Please design the shaped post that covers the front edge of a child's desk's left side and gives the desk a soft outline. Datum: the side's inner face for widths, the floor for heights.

The side is 15 mm thick and its front edge is flat. It offers two cams for bolts at heights 48 and 690, and 8 x 30 mm dowels at 81, 273, 465 and 657, all in the middle of its thickness. The worktop's underside is at 735; it reaches 70 mm outward and 20 mm forward of the side's front edge. A drawer moves past 2 mm inside the datum face, and its mirror stands 18 mm forward of the side; the two should look flush.

The foot takes a 3 mm high glide with a 4 x 12 mm peg. When the desk rocks forward with a load on this corner, up to 500 N goes down through the post. Children brush against it. Yearly need: 10,000 for this hand.

Flush with the mirror means 18 mm thick, so I take 18 mm MDF, routed to shape and painted. The inner edge is straight, in line with the side. The outer edge is one true arc: 65 mm wide at the head, 46 at the waist and 63 at the foot. The head stays 5 mm inside the worktop's end.

At the waist 500 N on about 820 mm² is 0.61 MPa. The glide stands 8.5 mm outward of the waist's middle, and the bending from that adds about 0.67 MPa at the outer edge. That makes 1.3 MPa, still little for MDF, so the curve costs no useful strength.

The rear face has 5 mm bolt holes 12 mm deep and dowel holes 10 mm deep, which leaves the front unbroken. The post is then turned over to round the front of the curve by 1.5 mm and bevel the straight edge by 4 mm beside the drawer. The rear edge of the curve stands 31 to 50 mm out past the side, where children brush against it too, and rounding the front alone would leave it square. So it is also rounded by 1.5 mm, before the post is turned over.

The glide sits in the middle of the foot, 9 mm ahead of the side's front edge. That moves the line the desk would tip over forward.

The part in CadQuery (millimetres):

```python
"""Left post."""

from math import radians, tan
import cadquery as cq

LEFT = 1
BOARD = 15
WORKTOP = 750
UNDER_TOP = WORKTOP - BOARD
EDGE_R = 1.5
POST_T, POST_HEAD, POST_WAIST, POST_FOOT = 18, 65, 46, 63
POST_BEVEL = 4  # down the inner edge
WALL = 12
SYSTEM_D = 5
SYSTEM_DEEP = 12
DOWEL_D = {BOARD: 8, WALL: 6}
DOWEL_IN_FACE = 10
DRILL_POINT = 118
POST_CAMS, POST_DOWELS = (48, 690), range(81, 658, 192)  # heights
GLIDE_H = 3
PEG_D = 4
PEG_L = 12


def drill(at, d, depth):
    """Into an edge, where the hole ends in the drill's point."""
    point = d / 2 / tan(radians(DRILL_POINT / 2))
    return (
        cq.Workplane("XY", origin=at)
        .polyline([(0, 0), (d / 2, 0), (d / 2, depth), (0, depth + point)])
        .close()
        .revolve(360, (0, 0), (0, 1))
    )


def post_glide_hole(hand):  # keeps the line that the table would tip over at the very front
    return (hand * POST_FOOT / 2, GLIDE_H, -POST_T / 2)


hand = LEFT

foot, head = (hand * POST_FOOT, GLIDE_H), (hand * POST_HEAD, UNDER_TOP)
post = (
    cq.Workplane("XY")
    .moveTo(*foot)
    .lineTo(0, GLIDE_H)
    .lineTo(0, UNDER_TOP)
    .lineTo(*head)
    .threePointArc((hand * POST_WAIST, UNDER_TOP / 2), foot)
    .close()
    .extrude(-POST_T)
)
post = post.edges("%CIRCLE").fillet(EDGE_R)  # the curve, front and rear
post = post.faces("<Z").edges("|Y").chamfer(POST_BEVEL)

bolts, dowels = [[(hand * BOARD / 2, z) for z in heights] for heights in (POST_CAMS, POST_DOWELS)]
post = (
    post.copyWorkplane(cq.Workplane("XY"))
    .pushPoints(bolts)
    .hole(SYSTEM_D, SYSTEM_DEEP)
    .copyWorkplane(cq.Workplane("XY"))
    .pushPoints(dowels)
    .hole(DOWEL_D[BOARD], DOWEL_IN_FACE)
)
post = post.cut(drill(post_glide_hole(hand), PEG_D, PEG_L + 1))

result = post
```
